- Fixed shelf on a robot's arm carriage, beside a lifting stage.
- Datum: the stage's centreline (x = 0), 7 mm behind its front face (y = 0), on the shelf's upper face.
- It hangs from a yoke above it, x −48 to 23, y −30 to −12, with M5 threads at (−22, −21) and (15, −21).
- On it stand a belt post (x 22 to 47, y −5 to 22; M5 threads at (32, 1.7) and (32, 15.7)) and a sheet chain post (M5 screws from above at (57, −120) and (77, −120)).
- An M12 switch at (35, −21).
- The stage fills x ±20.5 from y = −7 back; a belt runs at y = 22.4.
- A second stage, with its cable chain, travels up and down past the shelf at x 48 to 86, from y = −1 back.
- Leads and tubes arrive beyond y = −190 and need tying.
- Loads: 500 N vertically at (31, 23); 1.3 kN upward at (0, −23).
- 400 a year.

Everything here stands on one level, so a single flat plate can join it. I laser-cut it from 10 mm 6061-T6, then drill and tap it on the mill and paint it.

The upward blow lands under the yoke and passes straight into it. The belt pull bends the plate most. It acts 35 mm behind the yoke's rear face, where the plate is 25 mm wide: 500 × 35/(25 × 10²/6) = 42 MPa. The switch hole, 9 mm further forward, leaves only 12.5 mm of that width: 500 × 44/(12.5 × 10²/6) = 106 MPa at most, as part of the load goes sideways into the yoke before it. 6061-T6 yields at 240 MPa, so the plate holds.

The outline follows the neighbours. The rear edge stays at y = −12 in front of the stage, and the tongue under the belt post stops 1 mm short of the belt. In front, the plate narrows to a 46 mm strip that runs to y = −189, where two 30 × 10 mm slots take cable ties.

Yoke and belt post are screwed from below through 5.5 mm holes. The chain post's sheet foot is thin, so its M5 threads are in the shelf.

CAD program (CadQuery, mm):

```python
"""Runner shelf. x and y are the brief's; the upper face, the brief's datum, lies at z = 118."""

import cadquery as cq


def about(centre, half):
    return centre - half, centre + half


def middle(span):
    return (span[0] + span[1]) / 2


def size(span):
    return span[1] - span[0]


CLEAR = {3: 3.4, 4: 4.5, 5: 5.5, 6: 6.6, 8: 9}
SHEET = 2
PLATE = 12
SEAT_DEPTH = 1
EG20_BLOCK_H = 28  # HIWIN EG20
HG15_BLOCK_H = 28  # HIWIN HG15
BELT_T = 1.5
TOOTH_H = 2.1
CARRIAGE_Y = (-85, 219)
SWITCH_HOLE = 12.5
CROSS_BEAM_Y = (139, CARRIAGE_Y[1])
FRONT_RAIL_Y = CROSS_BEAM_Y[0] + SEAT_DEPTH
ARM_PLATE_Y = (FRONT_RAIL_Y - EG20_BLOCK_H - PLATE, FRONT_RAIL_Y - EG20_BLOCK_H)
STAGE_X = (-20, 20)
INNER_RAIL_Y = 54
SHEAVE_D = 56
STRAND_R = SHEAVE_D / 2 + TOOTH_H  # the belt rides on its teeth
FRONT_STRAND = INNER_RAIL_Y - STRAND_R - BELT_T
SIDE_PLATE = ((STAGE_X[0] - HG15_BLOCK_H - PLATE, STAGE_X[0] - HG15_BLOCK_H), (-30, ARM_PLATE_Y[0]), (62, 235))
YOKE = ((SIDE_PLATE[0][1], 23), (SIDE_PLATE[1][0], -12), (118, SIDE_PLATE[2][1]))
SHELF_Z = (YOKE[2][0] - 10, YOKE[2][0])
SCREW_D = 5
SHELF_SCREWS = [(x, middle(YOKE[1])) for x in (-22, 15)]
JAW_X = (22, 47)
STRAND_POST = (JAW_X, (-5, FRONT_STRAND), (SHELF_Z[1], 250))
STRAND_POST_SCREWS = [(32, y) for y in about(middle(STRAND_POST[1]), 7)]
ARM_SWITCH = (35, middle(YOKE[1]))
SLIDE_Y = (33, 90)
RUNNER_LOOP_X = (48, 86)
RUNNER_LOOP_Y = (-137, SLIDE_Y[0] - SHEET)
RUNNER_POST_SCREWS = [(x, RUNNER_LOOP_Y[0] + 17) for x in about(middle(RUNNER_LOOP_X), size(RUNNER_LOOP_X) / 2 - 9)]


def slab(corners, span):
    """A plate in x, y through corners (x, y, radius), over the span in z."""
    plate = (
        cq.Workplane("XY", origin=(0, 0, span[0]))
        .polyline([(x, y) for x, y, _ in corners])
        .close()
        .extrude(size(span))
    )
    for x, y, radius in corners:
        plate = plate.edges("|Z").edges(cq.selectors.NearestToPointSelector((x, y, middle(span)))).fillet(radius)
    return plate


def shelf(loop_x, front, post_screws, slots):
    (post_left, post_right), yoke_back, neck = JAW_X, YOKE[1][1], YOKE[1][0] - 14
    left, right = loop_x[0] - 4, loop_x[1] + 4
    corners = [
        (YOKE[0][0] + 2, yoke_back, 2),
        (YOKE[0][0] + 2, YOKE[1][0], 2),
        (left - 24, neck - 12, 8),
        (left, neck - 40, 8),
        (left, front, 2),
        (right, front, 2),
        (right, YOKE[1][0], 4),
        (post_right, YOKE[1][0], 4),
        (post_right, FRONT_STRAND - 1, 2),
        (post_left, FRONT_STRAND - 1, 2),
        (post_left, yoke_back, 3),
    ]
    return (
        slab(corners, SHELF_Z)
        .faces(">Z")
        .workplane(origin=(0, 0, 0))
        .pushPoints([(middle(loop_x), y) for y in slots])
        .slot2D(size(loop_x) - 8, 10)
        .cutThruAll()
        .pushPoints(SHELF_SCREWS + STRAND_POST_SCREWS)
        .hole(CLEAR[SCREW_D])
        .pushPoints(post_screws)
        .hole(SCREW_D)
        .pushPoints([ARM_SWITCH])
        .hole(SWITCH_HOLE)
    )


front = RUNNER_LOOP_Y[0] - 52

result = shelf(RUNNER_LOOP_X, front, RUNNER_POST_SCREWS, (front + 14, front + 34))
```
